At each side of a tilting mirror, the upper and lower halves of a tubular frame meet end to end. This part joins them and carries the pivot. The datum is where the pivot axis crosses the tube's axis.

- Frame tubes: 15.875 mm across before about 0.03 mm of plating per side, ending 8 mm above and below the datum. Each has a tapped M3 hole in its rear wall, 35 mm from the datum.
- A rubber-edged glass pack, pressed to about 8.3 mm, enters the tubes from the mirror side.
- Pivot stud, on the outer side: 11 mm spigot, 3.5 mm long, behind a 12.7 mm shoulder. It must be fixed for good.
- The ball of the wall bracket begins 22.5 mm outboard of the datum.
- Load: 150 N across the stud in any direction, and 75 N outward at the end of a frame leg 370 mm away.
- Bathroom air; chrome look.
- Two per mirror, 4,000 a year.

Plain tube does most of the work here. A 19.05 mm tube with a 1.4 mm wall has a 16.25 mm bore, which slides over the plated frame tubes. I take S355 because this short piece carries the frame's bending past the joint.

It is sawn to 100 mm, so each frame tube has 42 mm of overlap. An 8.5 mm slot along the inner side passes over the glass pack. Opposite it, an 11.1 mm hole takes the spigot with 0.05 mm all round for silver braze. Two 3.4 mm holes in the rear wall pass the M3 screws, which pull the tubes against that wall and take out the play.

Brazing is done in a jig before polishing and plating, so the heat can't spoil the chrome.

The weak place is the middle, where slot and spigot hole face each other. I estimate that the full pull on the frame brings it to about yield, so it needs a test.

The part in CadQuery (millimetres):

```python
"""Sleeve."""

import cadquery as cq

SLEEVE_D, SLEEVE_L = 19.05, 100       # 3/4 inch tube
SLEEVE_WALL = 1.4                     # slides over the raw, plated tube
SLEEVE_SLOT = 8.5                     # passes over the gasket
FRAME_SCREW_Y = 35
FRAME_SCREW_HOLE = 3.4
SPIGOT_HOLE = 11.1

sleeve = (
    cq.Workplane("XZ")
    .circle(SLEEVE_D / 2)
    .circle(SLEEVE_D / 2 - SLEEVE_WALL)
    .extrude(SLEEVE_L / 2, both=True)
)
slot = cq.Workplane("XY", origin=(-SLEEVE_D, 0, 0)).box(
    SLEEVE_D, SLEEVE_L, SLEEVE_SLOT, centered=(False, True, True)
)
# the stud's spigot is brazed in here
spigot_hole = cq.Workplane("YZ").circle(SPIGOT_HOLE / 2).extrude(SLEEVE_D)
screw_holes = (
    cq.Workplane("XY")
    .pushPoints([(0, FRAME_SCREW_Y), (0, -FRAME_SCREW_Y)])
    .circle(FRAME_SCREW_HOLE / 2)
    .extrude(-SLEEVE_D)
)

result = sleeve.cut(slot).cut(spigot_hole).cut(screw_holes)
```
